Design the right-handed propeller for the starboard thruster of a 1.5 m/s research boat. It must push about equally well ahead and astern: 27 N at 2,900 rpm, with 0.2 N m steady and 0.3 at the peak. One piece.

It mounts on the motor's rotating can. Datum is the can's open front rim, measured aft. The can is 35 mm in diameter and 22.65 long. Its closed rear face has two M3 threads on 10 mm radius and, at right angles to them, two 7 mm water holes on the same radius, which must stay open. A 6 mm shaft head stands 2 mm out of its middle. Fixed bodies of 40 mm diameter end at -1 and begin again at 27. The rear one is hollow and open toward the can, 35.2 mm inside for its first 6 mm. The duct's bore is 78 mm; fixed arms end at 3 and vanes begin at 28. The water carries grit and weed.

For a single propeller with twisted blades I sinter PA12 powder: no mould and no supports on the blades, and the nylon is tough enough for weed and grit.

The hub is a cup over the can, 40 mm outside to run flush with the fixed bodies and 35.3 inside. It stops 0.85 mm short of the rear one. Its 3.5 mm end wall takes two M3 screws, clears the shaft head, and repeats the two 7 mm water holes. The screws' button heads stand 1.65 mm out of it and turn inside the hollow rear body.

Three blades reach 76 mm, which leaves 1 mm to the duct. The pitch is 75 mm: at 2,900 rpm that is 3.6 m/s, enough above the boat's speed to leave slip for thrust. The section is a symmetrical lens with 0.9 mm edges, so it works alike in both directions.

Blades thin from about 3 mm at the hub to 1.8 at the tip. Each carries 9 N, some 11 mm out from the hub, which makes about 5 MPa at the root.

CAD program (FreeCAD, mm):

```python
"""Right propeller, about Z with +Z aft. The can's open front rim, the brief's datum, is at z = 9."""

import math
import FreeCAD as App
import Part
from FreeCAD import Vector

PORT, STARBOARD = -1, 1
SIDES = (PORT, STARBOARD)
M3_CLEAR = 3.4
LEAD_IN = 0.5
BODY_D = 40
BEARING_TUBE_END = 25
SLEEVE_FLANGE = 1.5
END_PLAY = 0.15
WATER_WAY_D = 7
ROTOR_D = 35
ROTOR_START = 9
ROTOR_PLATE = 5
ROTOR_FLOOR = BEARING_TUBE_END + SLEEVE_FLANGE + END_PLAY
ROTOR_END = ROTOR_FLOOR + ROTOR_PLATE
SHAFT_HEAD_D = 6
PROPELLER_D, PROPELLER_PITCH, BLADES, BLADE_AT, HUB_WALL, PROPELLER_SCREW_R = 76, 75, 3, 24, 3.5, 10
BLADE_ROWS, BLADE_EDGE = [(14, 22, 3.2), (27, 33, 2.6), (39, 32, 1.8)], 0.9  # radius, chord, thickness
AFT = Vector(1, 0, 0)  # aft on the hull; here it is only +X, out along the blade as drawn
UP = Vector(0, 0, 1)
DOWN = Vector(0, 0, -1)


def hole(piece, at, way, d, depth):
    """A flat-bottomed hole in the piece."""
    return piece.cut(Part.makeCylinder(d / 2, depth, Vector(*at), way))


sections = []
for radius, chord, thickness in BLADE_ROWS:
    centre = Vector(radius, 0, BLADE_AT)
    along = Vector(0, 2 * math.pi * radius, PROPELLER_PITCH)
    along.normalize()
    across = AFT.cross(along)
    # a lens, since it thrusts both ways
    a, b, c, d, e, f = [
        centre + along * u + across * v
        for u, v in (
            (-chord / 2, -BLADE_EDGE / 2),
            (0, -thickness / 2),
            (chord / 2, -BLADE_EDGE / 2),
            (chord / 2, BLADE_EDGE / 2),
            (0, thickness / 2),
            (-chord / 2, BLADE_EDGE / 2),
        )
    ]
    sections.append(Part.Wire([
        Part.Arc(a, b, c).toShape(),
        Part.LineSegment(c, d).toShape(),
        Part.Arc(d, e, f).toShape(),
        Part.LineSegment(f, a).toShape(),
    ]))
blade = Part.makeLoft(sections, True, False)
# the tip is trimmed to the propeller's circle, whose seam is turned away from the blade
circle = Part.makeCylinder(PROPELLER_D / 2, 2 * BLADE_AT).rotated(Vector(), UP, 180)
blade = blade.common(circle)

# the body's seam is turned to lie between two blades
propeller = Part.makeCylinder(BODY_D / 2, ROTOR_END + HUB_WALL - ROTOR_START - 1, Vector(0, 0, ROTOR_START + 1))
propeller = propeller.rotated(Vector(), UP, 90)
propeller = propeller.multiFuse([blade.rotated(Vector(), UP, (k + 0.25) * 360 / BLADES) for k in range(BLADES)])
propeller = hole(propeller, (0, 0, ROTOR_END), DOWN, ROTOR_D + 0.3, ROTOR_END)
propeller = propeller.cut(
    Part.makeCone(ROTOR_D / 2 + 0.15 + LEAD_IN, ROTOR_D / 2 + 0.15, LEAD_IN, Vector(0, 0, ROTOR_START + 1))
)
propeller = hole(propeller, (0, 0, ROTOR_END), UP, SHAFT_HEAD_D + 1, HUB_WALL)
for side in SIDES:
    propeller = hole(propeller, (0, side * PROPELLER_SCREW_R, ROTOR_END), UP, WATER_WAY_D, HUB_WALL)  # in line with the rotor's: cooling water and grit leave here
    propeller = hole(propeller, (side * PROPELLER_SCREW_R, 0, ROTOR_END), UP, M3_CLEAR, HUB_WALL)

result = propeller
Part.show(result)
```
